Design the hub between a moulded track wheel and its two ball bearings, at the rear of a small robot. Distances start at the wheel's inboard face and run outboard.

- The wheel is 24 mm wide. Its bore is a hexagon of 32.2 mm across flats, with corners cut to 35.2 mm. It must come off for service and may have a little end play. The robot's side frame stands 18 mm inboard of it.
- The bearings are 12 x 24 x 6 mm, at -3 to 3 and 19 to 25. Their inner rings are clamped 16 mm apart, and that clamping mustn't load the balls sideways.
- The belt pulls with up to 300 N at the wheel's middle.
- Used outdoors in wet and grit.
- Two per robot, 500 a year.

The load falls between the bearings, 12 mm from one centre and 10 from the other, so neither takes more than 164 N. Aluminium 6061 is ample. I turn the hub and mill the six flats.

The outside is a hexagon 32 mm across flats with its corners turned to 35, which gives the wheel 0.2 mm play. A flange 41 mm across stops the wheel outboard. Inboard, a standard 30 mm circlip holds it with 0.5 mm end play, 0.1 of it the clip's own play in its groove. The wheel needs 27.5 mm to slide off inboard and the frame leaves 18, so the hub comes off its axle first. The bearings stay pressed in the hub.

Inside, the seats are 23.99 mm, a light press on the outer rings. The land between them is 15.9 mm long, 0.1 less than the gap between the inner rings. The outer rings therefore can't be wedged apart when the inner ones are clamped. I press the outboard bearing in last, between flat plugs that bear on both rings of each bearing, and stop when it meets the 16 mm spacer between the inner rings. Pressed on as far as the land, it would load the balls sideways. Under the flats 4 mm of wall remains round the bearings, and 2.3 mm under the circlip's groove.

The model, in FreeCAD:

```python
"""Idler hub.

Z runs outboard from the hub's inboard end, which lies 3.5 mm inboard of the wheel's inboard face.
Sizes named ..._W are distances from the robot's middle plane.
"""

import math
import FreeCAD as App
import Part
from FreeCAD import Vector

TRACK_W = 146
MAIN_WHEEL_B = 24
HEX_AF = 32
HEX_D = 35
WHEEL_END_PLAY = 0.4
CLIP30 = (28.6, 1.6)  # DIN 471 groove for a 30 shaft


def polar(r, angle):
    return Vector(r * math.cos(math.radians(angle)), r * math.sin(math.radians(angle)), 0)


def ring(pcd, count, start=0):
    return [polar(pcd / 2, start + k * 360 / count) for k in range(count)]


B6901 = (12, 24, 6)
IDLER_HUB_W, IDLER_HUB_L = 130.5, 29.5


def half_section(points):
    """A closed (radius, z) outline, to be revolved about Z."""
    corners = [Vector(0, r, z) for r, z in points]
    return Part.Face(Part.makePolygon(corners + corners[:1]))


def turned(outside, inside):
    """The half section of a lathe piece from its outside and its bore, both as (radius, z) with z rising."""
    return half_section([*outside, *inside[::-1]])


def from_w(origin, points):
    return [(r, w - origin) for r, w in points]


IDLER_BEARINGS_W = (IDLER_HUB_W + 0.5, IDLER_HUB_W + IDLER_HUB_L - 1 - B6901[2])
IDLER_END_W, IDLER_WHEEL_W = IDLER_BEARINGS_W[1] + B6901[2], (TRACK_W - MAIN_WHEEL_B / 2, TRACK_W + MAIN_WHEEL_B / 2)
IDLER_SEAT_R, IDLER_CLIP_W = B6901[1] / 2 - 0.006, IDLER_WHEEL_W[0] - WHEEL_END_PLAY
IDLER_HUB = (from_w(IDLER_HUB_W, [(14.6, IDLER_HUB_W), (15, IDLER_HUB_W + 0.4), (15, IDLER_CLIP_W - CLIP30[1]), (CLIP30[0] / 2, IDLER_CLIP_W - CLIP30[1]), (CLIP30[0] / 2, IDLER_CLIP_W),
                                  (HEX_D / 2 - 1, IDLER_CLIP_W), (HEX_D / 2, IDLER_CLIP_W + 1), (HEX_D / 2, IDLER_WHEEL_W[1]), (20.5, IDLER_WHEEL_W[1]), (20.5, IDLER_END_W + 0.5), (20, IDLER_END_W + 1)]),
             from_w(IDLER_HUB_W, [(12.4, IDLER_HUB_W), (IDLER_SEAT_R, IDLER_HUB_W + 0.4), (IDLER_SEAT_R, IDLER_BEARINGS_W[0] + B6901[2]), (11, IDLER_BEARINGS_W[0] + B6901[2]), (11, IDLER_BEARINGS_W[1] - 0.1),
                                  (IDLER_SEAT_R, IDLER_BEARINGS_W[1] - 0.1), (IDLER_SEAT_R, IDLER_END_W), (16.5, IDLER_END_W), (17, IDLER_END_W + 1)]))

hub = turned(*IDLER_HUB).revolve(Vector(0, 0, 0), Vector(0, 0, 1), 360)

hex_l = IDLER_WHEEL_W[1] - IDLER_HUB_W
corners = ring(HEX_AF / math.cos(math.pi / 6), 6)
hexagon = Part.Face(Part.makePolygon(corners + corners[:1])).extrude(Vector(0, 0, hex_l))
around_hex = Part.makeCylinder(HEX_D, hex_l).cut(hexagon)

result = hub.cut(around_hex).removeSplitter()
Part.show(result)
```
